- Fixed core of a drone's outrunner motor: it holds the wound stator outside and the shaft's bearings inside.
- Datum: the foot's mounting face, z up along the shaft.
- Below: a 4 mm thick housing roof with a 42 mm centring hole, and four M5 screws from underneath on a 62 mm circle.
- Stator: bore 76 mm, from z = 8 to 32, bonded on. Its windings reach down to z = 4, from 43 mm radius outward.
- Bearings: two of 17 x 35 x 10 mm, at z = -2 to 8 and z = 22 to 32. Their inner rings are clamped together over a spacer.
- Loads: 260 N of lift, which reaches this part through the bearings, and 17 N m of torque.
- Cooling air flows up past it; it gets wet.
- 100,000 a year.

Stator and rotor need a common axis, so one piece carries the stator seat and both bearing seats. I die-cast it in A380 and turn only those seats and the faces beside them.

The bearings press in from opposite ends against an inner collar. Lift pushes the lower bearing up against this collar, so it doesn't rely on the press fit. The seats are 34.98 mm for a 35 mm bearing.

The stator slides over a 75.94 mm rim, which leaves room for adhesive, and rests on a ledge 2 mm wide. The foot stays within 80 mm diameter, clear of the windings.

Eight ribs, 3.2 mm thick, tie the bearing tube to the rim above a 3 mm foot. Four bosses stand on the ribs and give the M5 screws 11 mm of thread.

The eight pockets between the ribs are closed below: without a drain, water stands in them 29 mm deep, level with the top of the upper bearing. So each pocket has a 4 mm hole, drilled through the outer wall midway between two ribs and centred 4 mm above the mounting face. It reaches 1 mm below the pocket's floor and leaves 2 mm of metal under the stator's ledge.

The part in build123d (millimetres):

```python
"""Stator base. The foot's mounting face lies at z = 44 here, so all heights are 44 mm more than in the brief."""

import math
from collections import namedtuple
from build123d import *

X = Vector(1, 0, 0)
Z = Vector(0, 0, 1)
PITCH = {3: 0.5, 4: 0.7, 5: 0.8, 6: 1, 8: 1, 10: 1, 14: 1.5, 20: 1.5, 36: 2}  # of the threads that are used
MOUNT_TOP = 44
FOOT_PCD = 62
BASE_PILOT = 42
STATOR_BORE = 76
STATOR_Z = 52
STATOR_H = 24
BEARING_D = 35
BEARING_W = 10
BEARING_Z = (42, 66)
CUT = Mode.SUBTRACT
Bore = namedtuple("Bore", "at along d depth kind", defaults=["drilled"])  # kind: drilled, reamed or tapped


def tan(degrees):
    return math.tan(math.radians(degrees))


def polar(r, degrees):
    return r * math.cos(math.radians(degrees)), r * math.sin(math.radians(degrees))


def circle_of(d, count=4, start=45):
    return [polar(d / 2, start + 360 * k / count) for k in range(count)]


def point(place, *xyz):
    return (place * Pos(*xyz)).position


def way(place, direction):
    return point(place, *direction) - place.position


def outline(corners, r=0, inset=0):
    """A polygon with round corners; a corner is (x, y) or (x, y, its own radius)."""
    with BuildSketch() as sketch:
        points = [c[:2] for c in corners]
        area = sum(a[0] * b[1] - a[1] * b[0] for a, b in zip(points, points[1:] + points[:1]))
        Polygon(*(points if area > 0 else points[::-1]), align=None)
        for c in corners:
            if radius := c[2] if len(c) > 2 else r:
                fillet(sketch.vertices().sort_by_distance((*c[:2], 0))[0], radius)
        if inset:
            offset(amount=-inset)
    return sketch.sketch


def oblong(length, width, r=0, at=(0, 0)):
    return outline([(at[0] + i * length / 2, at[1] + j * width / 2) for i, j in ((1, 1), (-1, 1), (-1, -1), (1, -1))], r)


def prism(sketch, z0, z1, draft=0, mode=Mode.ADD):
    """The sketch at z0, drawn up or down to z1, narrowing by the draft."""
    return extrude(Pos(0, 0, z0) * sketch, abs(z1 - z0), dir=Z * math.copysign(1, z1 - z0), taper=draft, mode=mode)


def turned(profile, place=Location(), mode=Mode.ADD, r=0):
    """A profile (radius, z), revolved about the place's z."""
    return revolve(place * (Plane.XZ * outline(profile, r)), Axis(place.position, way(place, Z)), mode=mode)


def pegs(spots, d, z0, z1, draft=0, mode=Mode.ADD, place=Location()):
    """Round bosses or holes, d across at z0, narrowing by the draft toward z1."""
    end, plane = d / 2 - abs(z1 - z0) * tan(draft), Plane((0, 0, z0), X, Z * (z1 - z0))
    peg = Solid.make_cone(d / 2, end, abs(z1 - z0), plane) if draft else Solid.make_cylinder(end, abs(z1 - z0), plane)
    add([place * Pos(*spot) * peg for spot in spots], mode=mode)


def drill(holes):
    """Threads are plain at the major diameter; the tap drill goes two pitches deeper."""
    cores = [h._replace(d=h.d - PITCH[h.d], depth=h.depth + 2 * PITCH[h.d]) for h in holes if h.kind == "tapped"]
    for some in filter(None, (holes, cores)):
        add([Solid.make_cylinder(h.d / 2, h.depth, Plane(h.at, z_dir=h.along)) for h in some], mode=CUT)


STATOR_TOP = STATOR_Z + STATOR_H
BASE_HOLES = [*(Bore((*p, MOUNT_TOP), Z, 5, 11, "tapped") for p in circle_of(FOOT_PCD)),
              *(Bore((*p, MOUNT_TOP + 4), -Vector(*p), 4, 9) for p in circle_of(82, 8, 22.5))]  # these drain the pockets between the ribs
BASE_FOOT = BEARING_Z[0] - 1
SEAT_R = (BEARING_D - 0.02) / 2  # 35 N7
BASE_RIM = [(STATOR_BORE / 2 - 0.53, STATOR_TOP), (STATOR_BORE / 2 - 0.03, STATOR_TOP - 0.5), (STATOR_BORE / 2 - 0.03, STATOR_Z), (42, STATOR_Z)]
BASE_EDGE = [(40, MOUNT_TOP), (40, STATOR_Z + 0.5), (42, STATOR_Z + 0.5)]
BASE_SEATS = [[(SEAT_R + 0.5, end), (SEAT_R, end + 0.5 * inward), (SEAT_R, floor), (15, floor)]
              for end, floor, inward in ((STATOR_TOP, BEARING_Z[1], -1), (BASE_FOOT, BEARING_Z[0] + BEARING_W, 1))]


def turn_off(profile):
    turned([*profile, (profile[-1][0], profile[0][1])], mode=CUT)


machined = True

with BuildPart() as base:
    turned([(17, BASE_FOOT), (20.9, BASE_FOOT), (BASE_PILOT / 2, MOUNT_TOP), (40.6, MOUNT_TOP), (40.3, STATOR_Z + 0.5), (39, STATOR_Z + 0.5), (38.5, STATOR_TOP),
            (36, STATOR_TOP), (35, MOUNT_TOP + 3, 1.5), (21.6, MOUNT_TOP + 3, 1.5), (20.6, STATOR_TOP), (17, STATOR_TOP),
            (16.7, BEARING_Z[1] + 0.5), (15.9, BEARING_Z[1] + 0.5), (15.5, BEARING_Z[0] + BEARING_W - 0.5), (16.7, BEARING_Z[0] + BEARING_W - 0.5)])
    for k in range(8):
        prism(Rot(0, 0, 45 * k) * oblong(18, 3.2, 0, (28.5, 0)), MOUNT_TOP + 2, STATOR_TOP - 6, 1.5)
    pegs(circle_of(FOOT_PCD), 12.5, MOUNT_TOP + 2, MOUNT_TOP + 16, 1.5)
    pegs(circle_of(FOOT_PCD), 3.8, MOUNT_TOP, MOUNT_TOP + 11, 2.5, CUT)
    if machined:
        for profile in (BASE_RIM, BASE_EDGE, *BASE_SEATS):
            turn_off(profile)
        drill(BASE_HOLES)

result = base.part
```
